An indoor 230 V panelboard has two upright bus bars; this is the right one. It takes 125 A from a link at its upper end and shares it among six cross straps.

Measure down from the M6 clinch stud that clamps the link. The link is 4 thick and reaches 10 mm below the stud. The first strap's screw is at 26.3, the others follow every 50.8. Each is an M5 x 10 that passes a 1.2 mm washer and a 2.5 mm strap; no nut can be reached behind the bar. The left bar has its stud level with this one and its strap screws 25.4 lower.

The bar lies in insulating troughs, 20.8 wide, that end at 318. Under each strap screw their floor has a pit, 6.5 across and 1.7 deep, for the screw's tip. Breakers' backs stand 13.2 above the trough's floor, and the straps' screw heads, 3.7 high, must pass beneath them. We build 2,000 panels a year, with one such bar in each.

This is a conductor that must also be the nut for six screws. I saw it from 20 x 5 mm copper flat, drill and tap it, and tin it so that the bolted joints don't oxidise.

The first M5 hole leaves 15 x 5 = 75 mm², or 1.7 A/mm² at 125 A. Thickness is decided by the threads and the breakers. Five millimetres hold six turns of M5; half that would hold three. Bar, strap, washer and head add up to 5 + 2.5 + 1.2 + 3.7 = 12.4 mm, which leaves 0.8 under the breakers. A 6 mm bar would touch them.

The bar runs 10 mm past the stud, so the link laps it over 20 x 20 mm. At the lower end it runs 35.7 past its last screw. It doesn't need that, but the left bar's last screw is 25.4 lower, and so both are cut to one length, 326 mm.

The part in FreeCAD (millimetres):

```python
"""Right bus bar.

Its back lies on z = 0 and +y points up. The link's stud is at y = 60; the brief's distances run down from there.
"""

import FreeCAD as App
import Part
from FreeCAD import Vector

SIDES = (-1, 1)
STUD_D = 6  # M6 clinch studs, and their holes
M5 = 5
COLUMN_Y = -106
POLE_PITCH, BRANCH_ROWS = 25.4, 6
POLE_YS = [COLUMN_Y + (k - BRANCH_ROWS + 0.5) * POLE_PITCH for k in range(2 * BRANCH_ROWS)]
BUS_W = 20
BUS_T = 5
BUS_ENDS = (-256, 70)
BUS_BOLT_Y = 60
STRAPS = [(SIDES[k % 2], y) for k, y in enumerate(POLE_YS)]  # neighbours go to different bars

side = 1

bar = Part.makeBox(BUS_W, BUS_ENDS[1] - BUS_ENDS[0], BUS_T, Vector(-BUS_W / 2, BUS_ENDS[0], 0))
holes = [Part.makeCylinder(M5 / 2, BUS_T + 2, Vector(0, y, -1)) for i, y in STRAPS if i == side]
holes.append(Part.makeCylinder(STUD_D / 2, BUS_T + 2, Vector(0, BUS_BOLT_Y, -1)))

result = bar.cut(holes)
Part.show(result)
```
